The body of a butterfly valve for water and dilute chemicals is clamped between two DN150 pipe flanges, 285 mm outside and 56 mm apart, by eight M20 bolts on a 240 mm circle, 22.5° off the vertical shaft line; four of them must centre it. Measured from the pipe's axis it holds a pressed-in seat of 190 mm, three bushes of 20 × 20 mm on the shaft line (starting 95 mm above and below, and 185 mm above), a 2 mm retaining washer of 29.5 mm under a 30 × 1.2 circlip at the top, an M24 × 1.5 plug whose 29 mm washer seats 139 mm below, a gearbox on four M8 bolts on a 70 mm circle 226 mm above (two along the pipe), and a 25 × 23 mm nameplate on two 2 mm rivets. It stands outdoors at up to 100 °C and 10 bar (15 bar in test), takes 9.4 kN across each inner bush, and 3,000 are needed a year.

The pressure asks little of the ring: with 7.5 mm of wall at the faces, 15 bar gives 1.5 × 190 / (2 × 7.5) = 19 MPa. Ductile iron, sand cast and powder coated, does that cheaply and stands knocks.

The mould parts through the middle of the ears. From there the ring falls from 210 to 205 mm and the ears taper 1.5°, so both halves draw. The ears are 11 mm thick and keep about 10 mm of iron round their 23 mm holes. The crown clears the other four bolts by 5 mm.

One 20 mm hole runs from top to bottom, so all three bushes share an axis. A 30 mm recess, 6 mm deep, takes washer and circlip. The bottom boss ends at 143 mm, just past the flange rims, where a key reaches the plug. The top flange, 92 mm wide and 14 mm thick, leaves 69 mm above the pipe flanges for its bolts.

CAD program (FreeCAD, mm):

```python
"""Body."""

import math

import FreeCAD as App
import Part
from FreeCAD import Vector

DRAFT, CAST_R, EDGE_R = 1.5, 3, 2
PLAY = 0.05
LEAD_IN = 1
FACE_TO_FACE = 56  # EN 558 series 20
RING_D, CROWN_D, BODY_BORE, TOP, BOTTOM = 205, 210, 190, 226, 143
EAR_W, EAR_H, EAR_T, EAR_R = 138, 269, 11, 26
PIPE_PCD, EAR_HOLE, EAR_ANGLE = 240, 23, 22.5  # EN 1092 PN10/16, M20 bolts
NECK_T, NECK_FLAT, NECK_TIP, NECK_R = 44, 17, 28, 12
FLANGE_D, FLANGE_T, MOUNT_PCD, MOUNT_HOLE = 92, 14, 70, 9  # ISO 5211 F07 bolt circle, with its holes on the centre lines
ROOT_D, ROOT_H = 54, 2  # where the flange's faced underside ends
STEM_BORE, RECESS_D, RECESS_H = 20, 30, 6
CLIP_D = 31.4
CLIP_GROOVE = 1.3
PLUG_D = 24
PLUG_PITCH = 1.5
PLUG_SEAT_D = 30
PLUG_SEAT_H = 4
PLUG_TAP = 18.5
PLATE_W = 25
PLATE_H = 23
PLATE_Z = 187
RIVETS = [(-9, 3), (9, 3)]
RIVET_D = 2
RIVET_L = 5
KEEPER_T = 2
KEEPER_Z = TOP - RECESS_H
CLIP_Z = KEEPER_Z + KEEPER_T + 2 * PLAY
PLUG_DRILLED = PLUG_TAP + 1.5 * PLUG_PITCH
PLATE_PLACE = Vector(0, -NECK_T / 2, PLATE_Z)
Y_AXIS = Vector(0, 1, 0)


def rims(part, *levels, radius):
    """The round edges of that radius at those heights."""
    return [
        e
        for e in part.Edges
        if isinstance(e.Curve, Part.Circle)
        and abs(e.Curve.Radius - radius) < 0.01
        and any(abs(e.Curve.Center.z - z) < 0.01 for z in levels)
    ]


def joints(part, *pieces):
    """The edges where the pieces meet, off the parting plane."""
    edges = []
    for e in part.Edges:
        middle = e.valueAt((e.FirstParameter + e.LastParameter) / 2)
        point = Part.Vertex(middle)
        if middle.y < -0.1 and all(piece.distToShape(point)[0] < 0.01 for piece in pieces):
            edges.append(e)
    return edges


def rounded_rectangle(width, height, radius, z):
    """A centred wire with round corners."""
    x, y = width / 2, height / 2
    a, b = x - radius, y - radius
    d = radius * math.sqrt(0.5)
    curves = [
        Part.LineSegment(Vector(-a, -y, z), Vector(a, -y, z)),
        Part.Arc(Vector(a, -y, z), Vector(a + d, -b - d, z), Vector(x, -b, z)),
        Part.LineSegment(Vector(x, -b, z), Vector(x, b, z)),
        Part.Arc(Vector(x, b, z), Vector(a + d, b + d, z), Vector(a, y, z)),
        Part.LineSegment(Vector(a, y, z), Vector(-a, y, z)),
        Part.Arc(Vector(-a, y, z), Vector(-a - d, b + d, z), Vector(-x, b, z)),
        Part.LineSegment(Vector(-x, b, z), Vector(-x, -b, z)),
        Part.Arc(Vector(-x, -b, z), Vector(-a - d, -b - d, z), Vector(-a, -y, z)),
    ]
    return Part.Wire([c.toShape() for c in curves])


def drafted_plate(width, height, radius, depth, draft, origin):
    """A round-cornered plate that narrows towards the front."""
    inset = depth * math.tan(math.radians(draft))
    plate = Part.makeLoft(
        [
            rounded_rectangle(width, height, radius, 0),
            rounded_rectangle(width - 2 * inset, height - 2 * inset, radius - inset, depth),
        ],
        True,
        True,
    )
    plate.Placement = App.Placement(origin, App.Rotation(Vector(1, 0, 0), 90))
    return plate


def body_casting():
    """Parted through the ears: one half, mirrored."""
    outline = [
        (-NECK_TIP, 0),
        (-NECK_FLAT / 2, -NECK_T / 2),
        (NECK_FLAT / 2, -NECK_T / 2),
        (NECK_TIP, 0),
        (NECK_FLAT / 2, NECK_T / 2),
        (-NECK_FLAT / 2, NECK_T / 2),
        (-NECK_TIP, 0),
    ]
    neck = Part.Face(Part.makePolygon([Vector(x, y, -BOTTOM) for x, y in outline]))
    neck = neck.extrude(Vector(0, 0, BOTTOM + TOP))
    neck = neck.makeFillet(NECK_R, [e for e in neck.Edges if abs(e.CenterOfMass.x) > NECK_TIP - 0.01])
    neck = neck.makeFillet(
        CAST_R + 1,
        [e for e in neck.Edges if e.Length > TOP and abs(e.CenterOfMass.y) > NECK_T / 2 - 0.01],
    )
    neck = neck.common(
        Part.makeBox(2 * CROWN_D, NECK_T, 4 * TOP, Vector(-CROWN_D, -NECK_T, -2 * TOP))
    )

    ears = drafted_plate(EAR_W, EAR_H, EAR_R, EAR_T / 2, DRAFT, Vector(0, 0, 0))
    ears = ears.makeFillet(EDGE_R, [e for e in ears.Edges if e.CenterOfMass.y < -EAR_T / 2 + 0.01])
    half = neck.fuse(ears).removeSplitter()
    half = half.makeFillet(CAST_R, joints(half, neck, ears))

    ring = Part.makeCone(CROWN_D / 2, RING_D / 2, FACE_TO_FACE / 2, Vector(0, 0, 0), -Y_AXIS)
    ring = ring.makeFillet(
        EDGE_R, [e for e in ring.Edges if e.CenterOfMass.y < -FACE_TO_FACE / 2 + 0.01]
    )
    ringed = half.fuse(ring).removeSplitter()
    ringed = ringed.makeFillet(CAST_R, joints(ringed, half, ring))
    casting = ringed.fuse(ringed.mirror(Vector(0, 0, 0), Y_AXIS)).removeSplitter()
    casting = casting.makeFillet(
        CAST_R, [e for e in casting.Edges if e.CenterOfMass.z < -BOTTOM + 0.01]
    )

    root_z = TOP - FLANGE_T - ROOT_H
    reach = ROOT_D / 2 - 0.1
    root = Part.makeCylinder(ROOT_D / 2, FLANGE_T + ROOT_H, Vector(0, 0, root_z))
    casting = casting.fuse(root).removeSplitter()
    around = App.BoundBox(-reach, -reach, root_z - 0.1, reach, reach, root_z + 0.1)
    casting = casting.makeFillet(EDGE_R, [e for e in casting.Edges if around.isInside(e.BoundBox)])

    flange = Part.makeCylinder(FLANGE_D / 2, FLANGE_T, Vector(0, 0, TOP - FLANGE_T))
    pad = drafted_plate(
        PLATE_W + 2, PLATE_H + 2, EDGE_R, NECK_T / 4, 2 * DRAFT, Vector(0, -NECK_T / 4, PLATE_Z)
    )
    return casting.fuse(flange).removeSplitter().fuse(pad).removeSplitter()


front = Vector(0, -FACE_TO_FACE / 2, 0)
bottom = Vector(0, 0, -BOTTOM)

holes = [Part.makeCylinder(BODY_BORE / 2, FACE_TO_FACE, front, Y_AXIS)]
ear_x = PIPE_PCD / 2 * math.sin(math.radians(EAR_ANGLE))
ear_z = PIPE_PCD / 2 * math.cos(math.radians(EAR_ANGLE))
for x in (-ear_x, ear_x):
    for z in (-ear_z, ear_z):
        holes.append(Part.makeCylinder(EAR_HOLE / 2, FACE_TO_FACE, front + Vector(x, 0, z), Y_AXIS))

holes.append(Part.makeCylinder(STEM_BORE / 2, TOP + BOTTOM, bottom))
holes.append(Part.makeCylinder(RECESS_D / 2, RECESS_H, Vector(0, 0, KEEPER_Z)))
mount_r = MOUNT_PCD / 2
for x, y in [(mount_r, 0), (0, mount_r), (-mount_r, 0), (0, -mount_r)]:
    holes.append(Part.makeCylinder(MOUNT_HOLE / 2, FLANGE_T, Vector(x, y, TOP - FLANGE_T)))
holes.append(Part.makeCylinder(CLIP_D / 2, CLIP_GROOVE, Vector(0, 0, CLIP_Z)))

holes.append(Part.makeCylinder(PLUG_D / 2, PLUG_TAP, bottom))
holes.append(Part.makeCylinder(PLUG_SEAT_D / 2, PLUG_SEAT_H, bottom))
holes.append(Part.makeCylinder((PLUG_D - PLUG_PITCH) / 2, PLUG_DRILLED, bottom))

body = body_casting()
for hole in holes:
    body = body.cut(hole)

body = body.makeChamfer(
    LEAD_IN,
    rims(body, 0, radius=BODY_BORE / 2)
    + rims(body, KEEPER_Z, PLUG_DRILLED - BOTTOM, radius=STEM_BORE / 2),
)
for x, z in RIVETS:
    body = body.cut(Part.makeCylinder(RIVET_D / 2, RIVET_L, PLATE_PLACE + Vector(x, 0, z), Y_AXIS))

result = body
Part.show(result)
```
